- Holds bending, venting and cut-off inserts in line under a 98 mm strip.
- x from strip centre, y from the lower shoe's entry end; slashes separate positions. The entry plate ends at y 279.5.
- Inserts, seated 25 mm deep: 76×39 R1 (0,339.25/410.25); 74×32 R1 (0,374.75); 74×135 R1 (0,528.5); 92×46 R4 (0,623.25).
- Guide bushes 26 mm, heads 29×3 below: (±100,320/485/642). Dowels 10 mm: (±100,374/590).
- Lifters 8 mm: (±52,289/661), (±52,321.5–641 every 35.5). Pilots 2.98 mm: (±43,321.5/392.5/463.5/534.5).
- M8 screws down: (±104,294/668), (±100,353/402/453/537/610), (0,294/661).
- Guard blocks 18×12 R2.5, which must not turn: (−63,339.25/374.75/410.25/481.25/516.75/552.25/623.25), M5 at x −66.
- Guard sleeves, M5: (64,339.25/374.75/410.25/458/481.25/516.75/552.25/591/639), (±60,670).
- Sensor space 34×23×10: +x edge, y 427.
- Furnace and wire-cutter take 450 mm. 12 a year.

At 399.5 mm long, the plate covers all the exit stations and still fits the 450 mm furnace and wire-cutter. It is D2, 250 mm wide and 25 mm thick: milled, drilled and tapped, then hardened, wire-cut and ground.

- **Bending window:** the first three inserts stand end to end, 39 + 32 + 39 = 110 mm, with no room for walls between them. One opening 110.01 mm long takes them all.
- **Other windows:** also 0.005 mm a side over their inserts. A 4.2 mm wall remains between the vent and cut-off windows.
- **Guide bushes:** 26 mm bores, with recesses for the heads underneath.
- **Guard blocks:** each has one screw, so a seat 1 mm deep with 0.1 mm a side keeps it from turning.
- **Lifters and pilots:** 8.04 mm sliding holes, and 3.08 mm holes that widen to 4 mm below the top 4 mm.
- **Screws:** counterbores 9 mm deep sink the M8 heads below the die face.
- **Sensor:** a notch 10 mm deep.

The part in build123d (millimetres):

```python
"""Exit die plate."""

from build123d import *

PITCH, FIRST_Y, PILOT_X = 35.5, 37.5, 43
COVER_L = 75
PIERCE_D = 3
SLOT = (3, 18)
CUT_PLAY = 0.04
SEAT_PLAY = 0.005
SLIDE_PLAY = 0.02
LAND = 4
RELIEF = 0.5


def row(n):
    """y of pilot row n; the covers lie between the rows, at n + 0.5."""
    return FIRST_Y + n * PITCH


def pairs(x, ys):
    return [(side * x, y) for y in ys for side in (-1, 1)]


def on(module, points):
    return [(x, y) for x, y in points if module[0] < y < module[1]]


PLATE_W = 250
EDGE = 1
SEAM_Y, SEAM_GAP = 280, 1  # the plates' ends are left as hardened, and each stripper moves on its own
EXIT_SIDE = (SEAM_Y + SEAM_GAP / 2, 680)
DIE_T = 25
SCREW = {4: (0.7, 4.5, 8, 5), 5: (0.8, 5.5, 9.5, 5.5), 6: (1, 6.6, 11, 7), 8: (1.25, 9, 14, 9), 12: (1.75, 13.5, 20, 13)}
CORE = {4: 3.3, 5: 4.2, 6: 5, 8: 6.8, 12: 10.2}
TAP_DEPTH = {4: 12, 5: 13, 6: 12, 8: 18, 12: 24}
SIDE_X, CORNER_X = 100, 104
SUB_GUIDES = pairs(SIDE_X, (45, 320, 485, 642)) + [(-SIDE_X, 239), (SIDE_X, 219)]
SUB_BUSH_D = 26
SUB_HEAD_H = 3
SUB_HEAD_ROOM = 30
CORNER_SCREWS = pairs(CORNER_X, (18, 266, 294, 668))
SIDE_SCREWS = CORNER_SCREWS + pairs(SIDE_X, (78, 143, 353, 402, 453, 537, 610)) + [(-SIDE_X, 207), (SIDE_X, 190)]
DIE_SCREWS = SIDE_SCREWS + [(0, y) for y in (18, 125, 266, 294)]
BRIDGE_SCREWS = [(0, 661)]  # over the part ramp; its thread is in the die backing
DOWEL_D, DOWELS = 10, pairs(SIDE_X, (99, 374, 590)) + [(-SIDE_X, 184), (SIDE_X, 169)]
TRIM_AT = (0, row(1))
CUT_OFF_AT = (0, row(16.5))
SLOTS = pairs(PILOT_X, [row(2.5)])
PILOT_HOLES = pairs(PILOT_X, [row(n) for n in range(2, 16)])
PIERCE_INSERT, CUT_INSERT, FLAT_INSERT, BEND_INSERT, VENT_INSERT = (12, 13), (92, 46), (74, 32), (COVER_L + 1, 39), (74, 135)
INSERT_R, CUT_INSERT_R, PIERCE_OFF = 1, 4, 1
PIERCE_INSERTS = pairs(PILOT_X - PIERCE_OFF, [row(0)])
HEEL_H = 4
HEEL_ROOM = (8, 12)
HEELS = pairs(PILOT_X - PIERCE_OFF - PIERCE_INSERT[0] / 2, [row(0)])
FLAT_STATIONS = [(0, row(4.5)), (0, row(5.5))]
PREBEND_AT, IDLE_AT, BEND_AT, VENT_INSERT_AT = (0, row(8.5)), (0, row(9.5)), (0, row(10.5)), (0, 528.5)
TIE_SCREWS = pairs(42.5, [y for _, y in FLAT_STATIONS])
NOTCH, NOTCH_DEPTH, NOTCH_YS = (34, 23), 10, (120.5, 427)  # seats for misfeed sensors
LIFTERS = pairs(52, [24, 55, 78, 106, 148, *map(row, range(4, 7)), 289, *map(row, range(8, 18)), 661])
LIFTER_D = 8
BLOCK = (18, 12)
BLOCK_OFF = 3
BLOCK_R = 2.5
BLOCK_SINK, BLOCK_PLAY = 1, 0.1  # a shallow seat keeps a block from turning on its screw
BLOCKS = [(-63, row(n + 0.5)) for n in (8, 9, 10, 12, 13, 14, 16)]
BLOCK_SCREWS = [(x - BLOCK_OFF, y) for x, y in BLOCKS]
GUARDS = ([(64, y) for y in [y for _, y in BLOCKS[:-1]] + [458, 591, 639]]
          + pairs(54, [40]) + pairs(58, (116, 138)) + pairs(60, [670]))
RAIL_STEP = 59
RAIL_OUT = 74
RAIL_X = (RAIL_STEP + RAIL_OUT) / 2
RAIL_SCREWS = pairs(RAIL_X, (24, 47))
RAIL_PINS = pairs(RAIL_X, (13, 57))
RAIL_PIN_D = 4
RECESS_R = 3.5
BASE = (Align.CENTER, Align.CENTER, Align.MIN)


def holes(points, d, z0, z1):
    if points:
        with Locations(*[(x, y, min(z0, z1)) for x, y in points]):
            Cylinder(d / 2, abs(z1 - z0), align=BASE, mode=Mode.SUBTRACT)


def tapped(points, m, z, way=-1, depth=None):
    """Blind threads from the face at z; the core hole goes three pitches deeper."""
    depth = depth or TAP_DEPTH[m]
    holes(points, m, z, z + way * depth)
    holes(points, CORE[m], z, z + way * (depth + 3 * SCREW[m][0]))


def counterbored(points, m, z_head, z_far):
    _, clear, sink_d, sink = SCREW[m]
    holes(points, clear, z_head, z_far)
    holes(points, sink_d, z_head, z_head + (sink if z_far > z_head else -sink))


def prism(outlines, z0, z1, mode=Mode.SUBTRACT, plane=Plane.XY):
    """Extrudes outlines, each a list of corners (x, y) or (x, y, radius), from z0 to z1 over a plane."""
    for outline in outlines:
        with BuildSketch(plane.offset(z0)) as sketch:
            Polygon(*[corner[:2] for corner in outline], align=None)
            for x, y, *r in outline:
                if any(r):
                    fillet(sketch.vertices().sort_by_distance((x, y))[0], *r)
        extrude(sketch.sketch, z1 - z0, dir=plane.z_dir, mode=mode)


def rect(size, at=(0, 0), r=0, grow=0):
    w, l = size[0] / 2 + grow, size[1] / 2 + grow
    return [(at[0] + sx * w, at[1] + sy * l, r) for sx, sy in ((-1, -1), (1, -1), (1, 1), (-1, 1))]


def insert_seats(module):
    if module == EXIT_SIDE:
        return [*[rect(BEND_INSERT, at, INSERT_R, SEAT_PLAY) for at in (PREBEND_AT, BEND_AT)],
                rect((FLAT_INSERT[0], PITCH), IDLE_AT, INSERT_R, SEAT_PLAY),
                rect(VENT_INSERT, VENT_INSERT_AT, INSERT_R, SEAT_PLAY), rect(CUT_INSERT, CUT_OFF_AT, CUT_INSERT_R, SEAT_PLAY)]
    return ([rect(CUT_INSERT, TRIM_AT, CUT_INSERT_R, SEAT_PLAY)]
            + [rect(PIERCE_INSERT, at, INSERT_R, SEAT_PLAY) for at in PIERCE_INSERTS]
            + [rect(FLAT_INSERT, at, INSERT_R, SEAT_PLAY) for at in FLAT_STATIONS])


def slot_dies(module):
    return [rect(SLOT, at, 1, CUT_PLAY) for at in on(module, SLOTS)]


def heel_pockets(module):
    return [rect(HEEL_ROOM, at, 2.5) for at in on(module, HEELS)]


def block_seats(module):
    return [rect(BLOCK, at, BLOCK_R, BLOCK_PLAY) for at in on(module, BLOCKS)]


def notch(module):
    at = on(module, [(PLATE_W / 2, y) for y in NOTCH_YS])[0]
    return rect((2 * NOTCH[0], NOTCH[1]), at, RECESS_R)


def diamond(at, size):
    return [(at[0] + dx * size, at[1] + dy * size) for dx, dy in ((1, 0), (0, 1), (-1, 0), (0, -1))]


def slab(width, ends, t, x=0):
    """A plate with all its edges chamfered."""
    with Locations((x, sum(ends) / 2)):
        block = Box(width, ends[1] - ends[0], t, align=BASE, mode=Mode.PRIVATE)
    add(block.chamfer(EDGE, None, block.edges().filter_by(Axis.Z, reverse=True)))
    prism([diamond((x + side, y), EDGE) for side, y in pairs(width / 2, ends)], 0, t)


def die_holes(points):
    holes(points, PIERCE_D + 2 * CUT_PLAY, 0, DIE_T)
    holes(points, PIERCE_D + 2 * RELIEF, 0, DIE_T - LAND)


module = EXIT_SIDE

t = DIE_T
with BuildPart() as part:
    slab(PLATE_W, module, t)
    prism(insert_seats(module) + slot_dies(module), 0, t)
    prism([rect(SLOT, at, 1, RELIEF) for at in on(module, SLOTS)], 0, t - LAND)
    prism([notch(module)], t - NOTCH_DEPTH, t)
    prism(heel_pockets(module), 0, HEEL_H)
    prism(block_seats(module), t - BLOCK_SINK, t)
    holes(on(module, SUB_GUIDES), SUB_BUSH_D, 0, t)
    holes(on(module, SUB_GUIDES), SUB_HEAD_ROOM, 0, SUB_HEAD_H)
    holes(on(module, DOWELS), DOWEL_D, 0, t)
    holes(on(module, LIFTERS), LIFTER_D + 2 * SLIDE_PLAY, 0, t)
    die_holes(on(module, PILOT_HOLES))
    holes(on(module, RAIL_PINS), RAIL_PIN_D, 0, t)
    counterbored(on(module, DIE_SCREWS + BRIDGE_SCREWS), 8, t, 0)
    counterbored(on(module, TIE_SCREWS), 4, t, 0)
    tapped(on(module, RAIL_SCREWS + BLOCK_SCREWS + GUARDS), 5, t)

result = part.part
```
